Four long bolts hold a hydraulic hammer's three blocks together, which makes 1,600 a year. Each screws into a blind M30 hole in the front block and stops on the hole's 118 degree drill point, 26.5 mm wide. Counting from that stop, the thread in the block lies between 12 and 64 mm. Beyond it the bolt runs in 31 mm holes to a nut, whose M30 thread spans 674 to 707 mm; the nut's own key socket begins at 713. Preload is 200 kN, and oil and gas add pulses of up to 28 kN per bolt, several hundred a minute. The fitter must be able to run the bolt home from its rear end.

Pulsing loads break bolts at the thread root, so the stretch belongs elsewhere. I turn two waists of 25 mm, each 190 mm long with its tapers, next to the threads. They are thinner than the M30 root of 25.7 mm, and carry 200,000 / 491 = 407 MPa. At preload the bolt stretches about 1 mm, so a little settling of the joints costs little tension. Between the waists the bolt keeps its full 30 mm and stays centred in the holes.

The material is 42CrMo4 bar, bought heat-treated to 30 HRC, then turned and threaded. The front end is a 22 mm dog, 16 mm long, which seats on the drill point, so the thread doesn't jam on its run-out. The rear end has a 14 mm hexagon socket. It only runs the bolt home; the nut makes the preload. At 710 mm long, the bolt fills the nut's thread and ends 3 mm short of the nut's socket.

CAD program (OpenSCAD, mm):

```openscad
// Through bolt.

$fn = 96;

TIE_L = 710;
TIE_THREAD = 64;
// waists under the threads' root take the stretch of each blow
TIE_WAIST_D = 25;
TIE_WAIST_L = 190;
TIE_TAPER = 10;
// a hexagon key runs each bolt home on its dog point
DOG_D = 22;
DOG_L = 16;
TIE_DRIVE = 14;
TIE_DRIVE_DRILLED = 18;
M30 = 30;
CARBIDE_POINT = tan(20);
TIE_WAISTS = [
    for (x = [TIE_THREAD, TIE_L - TIE_THREAD - TIE_WAIST_L]) [
        [x, M30],
        [x + TIE_TAPER, TIE_WAIST_D],
        [x + TIE_WAIST_L - TIE_TAPER, TIE_WAIST_D],
        [x + TIE_WAIST_L, M30]
    ]
];
TIE_BOLT = [
    [0, DOG_D], [DOG_L, DOG_D], [DOG_L + 4, M30],
    each TIE_WAISTS[0],
    each TIE_WAISTS[1],
    [TIE_L - 2.5, M30], [TIE_L, M30 - 5]
];
eps = 0.01;

// Revolves an outline of [x, diameter] points about the x axis.
module turn(outline) {
    corners = [
        [0, outline[0][0]],
        for (p = outline) [p[1] / 2, p[0]],
        [0, outline[len(outline) - 1][0]]
    ];
    rotate([0, 90, 0])
        rotate_extrude()
            polygon(corners);
}

// A drilled hole with its point, running along -x from the end that lies at x.
module hole(d, depth, x, point) {
    rotate([0, 90, 0])
        rotate_extrude()
            polygon([
                [0, x + eps],
                [d / 2, x + eps],
                [d / 2, x - depth],
                [0, x - depth - d / 2 * point]
            ]);
}

// A hexagon socket in the end that lies at x, with corners on the y axis.
module socket(af, depth, x) {
    translate([x - depth, 0, 0])
        rotate([0, 90, 0])
            rotate(30)
                cylinder(r = af / 2 / cos(30), h = depth + eps, $fn = 6);
}

module bolt() {
    difference() {
        turn(TIE_BOLT);
        hole(TIE_DRIVE + 0.2, TIE_DRIVE_DRILLED, TIE_L, CARBIDE_POINT);
        socket(TIE_DRIVE, TIE_DRIVE, TIE_L);
    }
}

bolt();
```
